This shaft links a handwheel to the gear of a small rotary table. Lengths are in mm from the worm's middle, positive towards the handwheel.

- Gear: brass, 36 teeth, module 1, 20 degrees, 38 across the tips, 26 between axes. One tooth a turn; the gear must not drive the shaft back.
- Bearing sleeve: bore 12 H7, from 18 to 68, taking thrust on both ends; a 1 mm washer lies on the outer one.
- Handwheel: bore 10, its hub's end bearing on the shaft at 69.05, its outer face at 105. An M5 cone-point screw at 97.5 holds it.
- Goes in with its sleeve through a 22 mm bore, its axis 1.75 off centre.
- Thrust 444 N; hand cranking to 120 turns a minute; oiled daily.
- 2,000 a year.

A worm 18 across the tips passes the housing's bore: 9 + 1.75 = 10.75 mm, inside a radius of 11. Its pitch diameter of 16 gives a lead angle of 3.6 degrees, too shallow for the gear to drive back.

The gear's teeth reach into the worm's outline over 17 mm, so a 20 mm worm covers them. A rounded neck, 13 across, lets the threading tool run out.

A collar 17 across bears on the sleeve with 444 N over 114 mm², or 3.9 MPa. The journal is 11.97, with a grinding relief beside the collar. From collar to handwheel shoulder is 51.05; sleeve and washer fill 51, which leaves 0.05 of end play.

C45 is turned, then hardened and ground, so that the brass wears and not the worm. The 9.97 end has a conical dimple at 97.4. The screw, 0.1 further out, draws the hub onto its shoulder.

The model, in FreeCAD:

```python
"""Worm shaft."""

import FreeCAD as App
import Part
from FreeCAD import Vector
from math import pi, radians, tan

PLAY = 0.03
MODULE = 1
PRESSURE = 20
WORM_PD = 16
BACKLASH = 0.1
LEAD = pi * MODULE
WORM_D, WORM_ROOT, WORM_L, NECK_D, NECK_END, GROOVE_R = WORM_PD + 2 * MODULE, WORM_PD - 2.5 * MODULE, 20, 13, 15, 1
GROOVE_TIP = LEAD / 2 + BACKLASH - 2.5 * MODULE * tan(radians(PRESSURE))
THRUST_D, SLEEVE_START, JOURNAL_D, END_D, SHAFT_END, RELIEF_D, RELIEF_END = 17, 18, 12, 10, 102, 10, 21
END_PLAY = 0.05
SHIM_T = 1
CONE_AT = 97.5
DIMPLE_DEEP = 2.2
DIMPLE_DRAW = 0.1
SLEEVE_END = 68
HAND_AT = 91
HUB_L = HAND_AT - SLEEVE_END - SHIM_T - END_PLAY


def turned(*outline):
    """A solid of revolution about z from (diameter, z) corners."""
    points = [Vector(0, d / 2, z) for d, z in outline]
    face = Part.Face(Part.makePolygon(points + points[:1]))
    return face.revolve(Vector(0, 0, 0), Vector(0, 0, 1), 360)


def shaft_outline():
    """From the worm's end to the handwheel's."""
    journal, end, shoulder = JOURNAL_D - PLAY, END_D - PLAY, HAND_AT - HUB_L
    return [(NECK_D, -WORM_L / 2), (WORM_D, -WORM_L / 2 + 1.5), (WORM_D, WORM_L / 2), (THRUST_D, WORM_L / 2),
            (THRUST_D, SLEEVE_START), (journal, SLEEVE_START), (journal, shoulder - 0.2), (journal - 0.4, shoulder), (end, shoulder), (end, SHAFT_END - 0.5), (end - 1, SHAFT_END)]


turns, over = int(WORM_L / 2 / LEAD) + 1, WORM_D / 2 + 0.3
flank = (over - WORM_ROOT / 2) * tan(radians(PRESSURE))
profile = Part.makePolygon([
    Vector(WORM_ROOT / 2, 0, -GROOVE_TIP / 2),
    Vector(over, 0, -GROOVE_TIP / 2 - flank),
    Vector(over, 0, GROOVE_TIP / 2 + flank),
    Vector(WORM_ROOT / 2, 0, GROOVE_TIP / 2),
    Vector(WORM_ROOT / 2, 0, -GROOVE_TIP / 2),
])
helix = Part.Wire(Part.makeHelix(LEAD, LEAD, WORM_PD / 2).Edges)
groove = helix.makePipeShell([profile], True, True)

shaft = turned((0, -WORM_L / 2), *shaft_outline(), (0, SHAFT_END))
# run-out of the worm, and grinding relief
for root, start, end in (NECK_D, WORM_L / 2, NECK_END), (RELIEF_D, SLEEVE_START, RELIEF_END):
    outer = root + 2 * WORM_D
    ring = turned((root, start), (outer, start), (outer, end), (root, end))
    rims = [e for e in ring.Edges if isinstance(e.Curve, Part.Circle) and e.Curve.Radius < WORM_D / 2]
    shaft = shaft.cut(ring.makeFillet(GROOVE_R, rims))
shaft = shaft.removeSplitter()
for i in range(-turns, turns):
    shaft = shaft.cut(groove.translated(Vector(0, 0, i * LEAD)))
dimple = Part.makeCone(0, DIMPLE_DEEP, DIMPLE_DEEP,
                       Vector(END_D / 2 - DIMPLE_DEEP, 0, CONE_AT - DIMPLE_DRAW), Vector(1, 0, 0))
shaft = shaft.cut(dimple)

result = shaft
Part.show(result)
```
